- The turning outer half of a drone motor: it holds the magnets and drives the propeller.
- Depths are measured down from the propeller's seat.
- Propeller: four M5 screws on a 40 mm circle, reaching 9 mm deep.
- Shaft: seat of 20.05 mm diameter from 3 to 19 mm deep. Above it is a head of 26 mm, 3 mm high, flush with the propeller's seat.
- Magnet ring: 94 mm outside, 84.2 inside, from 19 to 61 mm deep.
- Fixed parts inside: core 83 mm in diameter; windings between radii 27 and 39, up to 13 mm deep; a 44 mm tower up to 20 mm; a 92 mm flange at 71 mm.
- 20 N m at peak, 3,900 rpm, 333 N of thrust in either direction.
- The windings need cooling air; rain gets in. Half of the motors stand upright, and half hang with the propeller below.
- 360 a year.

Only 0.6 mm of air separates magnets and core, so the magnet seat and the shaft bore must share one axis. A turned part gives that: both are cut in the same chucking. 6061 is light and does not disturb the magnets' field.

The rim is 98 mm outside with a wall of about 2 mm. At 3,900 rpm the 390 g magnet ring would load it to under 6 MPa even if the ring carried nothing itself. A shoulder 19 mm deep sets the ring's height.

The top is 10 mm thick, which holds the M5 threads and leaves 3 mm over the windings. In the middle a 32 mm boss goes down to 19 mm, so the shaft is gripped over 16 mm and the boss still clears the tower by 1 mm. A 27 mm recess sinks the shaft's head flush; the propeller then traps it, and thrust is held both ways.

Eight 9 mm holes in the top let air through, and water out of a motor that hangs. From an upright one it leaves under the rim, which ends 2 mm above the flange.

The model, in build123d:

```python
"""Motor bell. Z points up to the propeller, whose seat is at z = 84. The boss ends 1 mm above the tower, and holds the propeller square to the shaft."""

import math
from build123d import *

LEAD_IN = 0.5
MOTOR_D = 98
MOTOR_H = 84
STATOR_H = 40
STATOR_Z = 24
MAGNET_RING_D = 94
MAGNET_RING_H = 42
SKIRT_Z, CEILING_Z, CEILING_D, BELL_TOP_D, BELL_BOSS_D = 15, 74, 90, 86, 32
SHAFT_SEAT_D = 20
SHAFT_HEAD_D = 26
SHAFT_HEAD_H = 3
PROP_PCD = 40
VENTS = 8
BELL_VENT_R = 37.5
BELL_VENT_D = 9


def polar(radius, angle):
    return radius * math.cos(math.radians(angle)), radius * math.sin(math.radians(angle))


def turn_outline(points, mode=Mode.ADD):
    """Revolves an outline of (radius, z) about Z."""
    with BuildSketch(Plane.XZ, mode=Mode.PRIVATE) as outline:
        Polygon(*points, align=None)
    revolve(outline.sketch, Axis.Z, mode=mode)


PROP_SCREWS = [polar(PROP_PCD / 2, 45 + 90 * k) for k in range(4)]
BELL_VENTS = [polar(BELL_VENT_R, 360 * (k + 0.5) / VENTS) for k in range(VENTS)]
MAGNET_Z = STATOR_Z + (STATOR_H - MAGNET_RING_H) / 2
BELL_SEAT_R, BOSS_Z = MAGNET_RING_D / 2 + 0.03, MAGNET_Z + MAGNET_RING_H
BELL_OUTSIDE = [(MOTOR_D / 2, SKIRT_Z), (MOTOR_D / 2, CEILING_Z + 1), (BELL_TOP_D / 2, MOTOR_H)]
BELL_INSIDE = [(SHAFT_HEAD_D / 2 + 0.5, MOTOR_H), (SHAFT_HEAD_D / 2 + 0.5, MOTOR_H - SHAFT_HEAD_H), (SHAFT_SEAT_D / 2 + LEAD_IN, MOTOR_H - SHAFT_HEAD_H),
               (SHAFT_SEAT_D / 2, MOTOR_H - SHAFT_HEAD_H - LEAD_IN), (SHAFT_SEAT_D / 2, BOSS_Z), (BELL_BOSS_D / 2, BOSS_Z), (BELL_BOSS_D / 2, CEILING_Z),
               (CEILING_D / 2, CEILING_Z), (CEILING_D / 2, BOSS_Z), (BELL_SEAT_R, BOSS_Z),
               (BELL_SEAT_R, SKIRT_Z + LEAD_IN), (BELL_SEAT_R + LEAD_IN, SKIRT_Z)]

with BuildPart() as bell:
    turn_outline(BELL_OUTSIDE + BELL_INSIDE)
    for spots, d in ((PROP_SCREWS, 5), (BELL_VENTS, BELL_VENT_D)):
        with Locations(*spots):
            Hole(d / 2)

result = bell.part
```
